Needed: 200 a year, four for each bench winding machine. The part sits in a bottom corner of the cabinet's frame and passes the machine's weight to a levelling foot. It also takes a screw that holds the machine to the bench.

Sizes are from the inner corner where two 30 mm frame rails meet at right angles.

- Levelling foot: M10 screw, axis 20 mm from both rails, pad 40 mm across
- Hold-down: an M8 screw that comes up through the bench and must pass the pad
- The rails' weld seams run up the corner.
- Room: 30 mm from the frame's underside up to the floor sheet
- Load on the foot: 334 N, when the wire's pull leaves two feet carrying 68 kg
- Load on the hold-down: 170 N downward (200 N x 588 mm / 345 mm / 2 screws)
- All four corners should take the same part.

Two threads have to sit in a corner between two rails, so I use a flat triangle welded along both. It is laser-cut from 10 mm S235, with legs of 70 mm, then drilled and tapped.

The thickness comes from the threads: it gives the M10 foot one diameter of engagement, with no nut to weld on. Bending hardly matters. Even if one rail carried it all, 334 N x 20 mm on a root of 64 x 10 mm is about 6 N/mm².

The M8 thread lies 47 mm along one rail and 12 mm off it. That is 28 mm from the foot's axis, so the screw passes the 40 mm pad with 4 mm to spare. It is also 12 mm from the sloping edge.

All three corners are cut off by 6 mm; the one at the frame's corner clears the weld seams there. The frame's corners are all right angles, so quarter turns fit one part to all four.

CAD program (FreeCAD, mm):

```python
"""Foot plate."""

import FreeCAD as App
import Part
from FreeCAD import Vector

gusset_leg = 70
gusset_hole = 20
gusset_snipe = 6
foot_plate_t, hold_down_at = 10, (47, 12)  # M8 screws up through the bench hold the machine against the pull of a snagged wire


def make_corner_plate(thickness, hole):
    points = [
        Vector(gusset_snipe, 0, 0),
        Vector(gusset_leg, 0, 0),
        Vector(gusset_leg, gusset_snipe, 0),
        Vector(gusset_snipe, gusset_leg, 0),
        Vector(0, gusset_leg, 0),
        Vector(0, gusset_snipe, 0),
    ]
    profile = Part.Face(Part.makePolygon(points + points[:1]))
    plate = profile.extrude(Vector(0, 0, thickness))
    return plate.cut(Part.makeCylinder(hole / 2, thickness + 2, Vector(gusset_hole, gusset_hole, -1)))


plate = make_corner_plate(foot_plate_t, 10)  # M10
result = plate.cut(Part.makeCylinder(8 / 2, foot_plate_t + 2, Vector(*hold_down_at, -1)))  # M8

Part.show(result)
```
